Fixed foot and housing of a table-top robot arm. Datum: the vertical turning axis, and the table at z = 0.

- Table: four M8 on a 154 mm square; two 6 mm dowels at x ±62, y 71.
- Drive unit, lowered in from above: a 158 mm disc resting at z 164, eight M5 on a 148 mm circle. Its 60 mm square motor hangs 52 mm behind the axis, down to z 6.
- Shaft seal, 160 mm outside and 6 wide, its top at z 186. Outside the seal, the turning shoulder starts at z 187.
- Connector plate at the rear, x 145, about 120 × 142 mm, six M4.
- Stop pin: 16 mm shank, 24 deep, 95 mm behind the axis, seated at z 154.5. It bends sideways under up to 5.8 kN.
- Zero mark: a 4 mm gauge pin lies in a notch in the barrel's top rim and its twin in the shoulder, 20° round from the rear toward +y.
- Bottom plate: 168 mm, four M3 on 153, wholly above the table.
- Loads: 137 N m about the axis, about 170 N m tilting.
- IP54; 300 a year.

The base must enclose a tall motor, open to the rear and carry accurate seats. One A356 sand casting does this at 300 a year: a core forms barrel and connector box together, with 4.5 mm walls.

The barrel tapers from 173 to 169 mm across. Inside, a ledge with a 136 mm opening carries the drive. The motor reaches 82 mm behind the axis, more than the opening's 68, so the drive goes down 25 mm forward of its place, stops 23 mm high with its disc still above the rim, moves back under the ledge and drops into its seat. Below the box the barrel swells round the motor's brake.

Seal bore and drive seat are cut from the top. The foot is 12 thick and relieved 3 underneath, so it stands on four corner pads. Tilting over one side puts only about 170 / (2 × 0.154) = 550 N on each M8.

The stop pin sits in a deep boss, in a 30 × 19 mm pocket of the box roof that leaves it room to bend. Paint is masked at the fits.

The model, in CadQuery:

```python
"""Base."""

import math
import cadquery as cq

DRAFT = math.tan(math.radians(1.3))  # of the casting, from its middle plane
WALL = 4.5
STOCK = 2  # on cast faces that are machined
MARK_W, MARK_LENGTH, MARK_DEPTH = 4, 5, 2  # of the notch for the gauge pin
J1_MARK = 20  # degrees round from the rear
FOOT, FOOT_T, FOOT_CORNER, FOOT_PAD_T = 175, 12, 12, 10
FOOT_HOLES, FOOT_RELIEF, FOOT_RELIEF_H = 154, 76, 3
BARREL_LOW_R, BARREL_TOP_R, BARREL_H = 86.5, 84.5, 186
BOX_BACK, BOX_HALF, BOX_LOW, BOX_TOP, BOX_EDGE, BOX_BLEND = 144, 60, 32, 174, 12, 3
SKIRT_LEDGE = 191
PITCH = {3: 0.5, 4: 0.7, 5: 0.8}
CLEAR = {8: 9}
J1_BELT = (5, 52, 28, 34)  # pitch, and teeth of the belt, the driver and the driven pulley
SEALS = {"J1 seal": (140, 160, 6)}
DECK_TOP, DECK_T, DECK_D, DECK_PCD, LEDGE_R = 174, 10, 158, 148, 68
BOTTOM_D = 168
BOTTOM_PCD = 153
BOTTOM_SEAT = 6
BRAKE_ROOM = 33  # radius about the J1 motor to which the barrel is relieved, under the box
STOP_X, STOP_HEAD, STOP_NECK, STOP_COLLAR, STOP_SHANK = 95, (15, 5), (14, 9.5, 27), (18, 1.5), (16, 24)  # diameters and lengths
STOP_CONE = 3
STOP_POCKET = (30, 19)
STOP_SEAT = SKIRT_LEDGE - STOP_HEAD[1] - STOP_CONE - STOP_NECK[2] - STOP_COLLAR[1]
PANEL_SCREWS = [(s * y, z) for s in (1, -1) for y, z in ((52.5, 41), (53, 103), (51, 164))]
LEAD_IN = 0.5
POINT = math.tan(math.radians(20))  # of a 140 degree drill


def far(s, z):
    return cq.Workplane(cq.Plane((0, s, z), (1, 0, 0), (0, 1, 0)))


def above(z, xy=(0, 0)):
    return cq.Workplane("XY", origin=(*xy, z))


def below(z):
    return cq.Workplane(cq.Plane((0, 0, z), (1, 0, 0), (0, 0, -1)))


def behind(x):
    return cq.Workplane("YZ", origin=(x, 0, 0))


def centres(belt):
    """The distance at which a belt is tight."""
    pitch, teeth, driver, driven = belt
    step = (driven - driver) * pitch / (2 * math.pi)
    free = pitch * (teeth - (driver + driven) / 2) / 4
    return free + math.sqrt(free * free - step * step / 2)


def box_section(x, length, inset=0.0):
    """The connector box, drawn back from x; the roof falls and the floor rises away from the middle."""
    half, fall = BOX_HALF - inset, BOX_HALF * DRAFT
    low, top = BOX_LOW + inset, BOX_TOP - inset
    return (
        behind(x)
        .polyline([(0, low), (half, low + fall), (half, top - fall), (0, top), (-half, top - fall), (-half, low + fall)])
        .close()
        .extrude(length)
        .edges("|X")
        .filter(lambda e: abs(e.Center().y) > 1 and e.Center().z > top - 2)
        .fillet(BOX_EDGE - inset)
        .edges("|X")
        .filter(lambda e: abs(e.Center().y) > 1 and e.Center().z < low + 2)
        .fillet(7 - inset)
    )


def spun(points):
    """A profile of (radius, z) turned about z."""
    return cq.Workplane("XZ").polyline(points).close().revolve(360, (0, 0, 0), (0, 1, 0))


def bulge(r, top):
    """The room round the J1 motor."""
    return (
        spun([(0, FOOT_T + 4), (r - 5, FOOT_T + 4), (r, BOX_LOW - 6), (r, top), (0, top)])
        .rotate((0, 0, 0), (0, 0, 1), 180)
        .translate((centres(J1_BELT), 0, 0))
    )


def seat(z, d, depth):
    """An H7 bore with a lead-in."""
    r = d / 2
    return spun([(0, 0), (r + LEAD_IN, 0), (r, -LEAD_IN), (r, -depth), (0, -depth)]).translate((0, 0, z))


def tapped(places, d, depth):
    """Threaded holes with their tap drill, below the places."""
    drill, deep = round(d - PITCH[d] + 0.01, 1), depth + 3 * PITCH[d]
    tool = spun([(0, 0), (d / 2, 0), (d / 2, -depth), (drill / 2, -depth), (drill / 2, -deep), (0, -deep - drill / 2 * POINT)]).val()
    return places.eachpoint(lambda place: tool.moved(place), True)


def base_body():
    half, lean = FOOT / 2, FOOT / 4 * DRAFT
    plan = (
        above(0)
        .polyline([(s * x, s * y) for s in (1, -1) for x, y in ((half - lean, -half), (half + lean, 0), (half - lean, half))])
        .close()
        .extrude(BARREL_H)
        .edges("|Z")
        .filter(lambda e: abs(e.Center().y) > 1)
        .fillet(FOOT_CORNER)
    )
    barrel = spun([
        (0, 0), (BARREL_LOW_R + 4, 0), (BARREL_LOW_R + 4, FOOT_T - 0.5), (BARREL_LOW_R + 1.2, FOOT_T + 1.5),
        (BARREL_LOW_R, FOOT_T + 4.5), (BARREL_TOP_R, BARREL_H + 6), (0, BARREL_H + 6),
    ])
    ridge = FOOT_T + half * DRAFT
    foot = (
        behind(-110)
        .polyline([(-95, -20), (95, -20), (95, ridge - 95 * DRAFT), (0, ridge), (-95, ridge - 95 * DRAFT)])
        .close()
        .extrude(220)
    )
    body = (
        foot.union(barrel)
        .intersect(plan)
        .union(box_section(40, BOX_BACK - 40))
        .intersect(cq.Workplane().box(1000, 99, 1000, centered=(True, False, True)))
    )
    body = (
        body.edges()
        .filter(lambda e: e.geomType() in ("ELLIPSE", "BSPLINE") and e.Center().y > 1 and e.Center().z > BOX_LOW)
        .fillet(BOX_BLEND)
    )
    return body.union(body.mirror("XZ")).union(bulge(BRAKE_ROOM + WALL, BOX_LOW + 2))


def base_core():
    deck, inner = DECK_TOP - DECK_T, BARREL_LOW_R - WALL
    room = spun([
        (0, -30), (inner - 1, -30), (inner - 1, BOTTOM_SEAT - 1), (inner, FOOT_T), (BARREL_TOP_R - WALL, deck - 22),
        (LEDGE_R, deck - 14), (LEDGE_R, deck + STOCK), (DECK_D / 2 - STOCK, deck + STOCK),
        (DECK_D / 2 - STOCK, BARREL_H + 30), (0, BARREL_H + 30),
    ])
    lugs = above(-35).polarArray(BOTTOM_PCD / 2 + 3, 45, 360, 4, rotate=False).circle(17 / 2).extrude(35 + 18)
    bosses = behind(BOX_BACK - 18).pushPoints(PANEL_SCREWS).circle(11 / 2).extrude(18 + 40)
    box_room = (
        box_section(45, BOX_BACK - 15, WALL)
        .cut(bosses)
        .cut(above(deck - 14).circle(BARREL_TOP_R).extrude(40))
    )
    wide, rear, low = STOP_POCKET[0] / 2 + WALL, STOP_X + STOP_POCKET[1] / 2 + WALL, STOP_SEAT - STOP_SHANK[1]
    for x, z in ((BARREL_TOP_R, low), (LEDGE_R, deck - 14)):
        stop_boss = above(z, ((x + rear) / 2, 0)).rect(rear - x, 2 * wide).extrude(BOX_TOP - z).edges("|Z").fillet(8)
        box_room = box_room.cut(stop_boss)
    pulley_way = above(deck - 25, (centres(J1_BELT) - 1, 0)).circle(53 / 2).extrude(25 + STOCK + 4)
    return room.cut(lugs).union(box_room).union(pulley_way).union(bulge(BRAKE_ROOM, BOX_LOW + 2 * WALL))


casting = base_body().cut(base_core())

# reliefs between the corner pads
casting = casting.cut(cq.Workplane().box(FOOT + 6, FOOT_RELIEF, 2 * FOOT_RELIEF_H))
casting = casting.cut(cq.Workplane().box(FOOT_RELIEF, FOOT + 6, 2 * FOOT_RELIEF_H))

# bottom plate seat and screws
casting = casting.cut(above(0).circle((BOTTOM_D + 1) / 2).extrude(BOTTOM_SEAT))
casting = casting.cut(tapped(below(BOTTOM_SEAT).polarArray(BOTTOM_PCD / 2, 45, 360, 4, rotate=False), 3, 7))

# dowel holes 6 H7
casting = casting.cut(above(0).pushPoints([(62, 71), (-62, 71)]).circle(6 / 2).extrude(FOOT_T + 2))

# J1 seal, deck and deck screws
_, seal_d, seal_w = SEALS["J1 seal"]
casting = casting.cut(seat(BARREL_H, seal_d, seal_w))
casting = casting.cut(seat(BARREL_H - seal_w, DECK_D, BARREL_H - seal_w - DECK_TOP + DECK_T))
casting = casting.cut(tapped(above(DECK_TOP - DECK_T).polarArray(DECK_PCD / 2, 22.5, 360, 8, rotate=False), 5, 11.5))

# J1 zero mark
casting = casting.cut(
    above(BARREL_H, (BARREL_TOP_R - MARK_DEPTH + MARK_W, 0))
    .slot2D(2 * MARK_W, MARK_W)
    .extrude(-MARK_LENGTH)
    .rotate((0, 0, 0), (0, 0, 1), J1_MARK)
)

# pocket of the J1 stop, and its bore 16 H7
casting = casting.cut(above(STOP_SEAT, (STOP_X, 0)).slot2D(*STOP_POCKET, 90).extrude(BOX_TOP + BOX_BLEND - STOP_SEAT))
casting = casting.cut(above(STOP_SEAT, (STOP_X, 0)).circle(STOP_SHANK[0] / 2).extrude(-STOP_SHANK[1] - STOCK))

# corner pads, and mounting holes for M8
casting = casting.cut(above(FOOT_PAD_T).rarray(FOOT_HOLES + 12, FOOT_HOLES + 12, 2, 2).circle(38 / 2).extrude(5))
casting = casting.cut(above(0).rarray(FOOT_HOLES, FOOT_HOLES, 2, 2).circle(CLEAR[8] / 2).extrude(FOOT_T + 2))

# connector plate screws
casting = casting.cut(tapped(behind(BOX_BACK).pushPoints(PANEL_SCREWS), 4, 10))

# side holes of the foot
casting = casting.cut(tapped(far(FOOT / 2, 7.5).pushPoints([(32, 0), (-32, 0)]), 5, 4))

result = casting
```
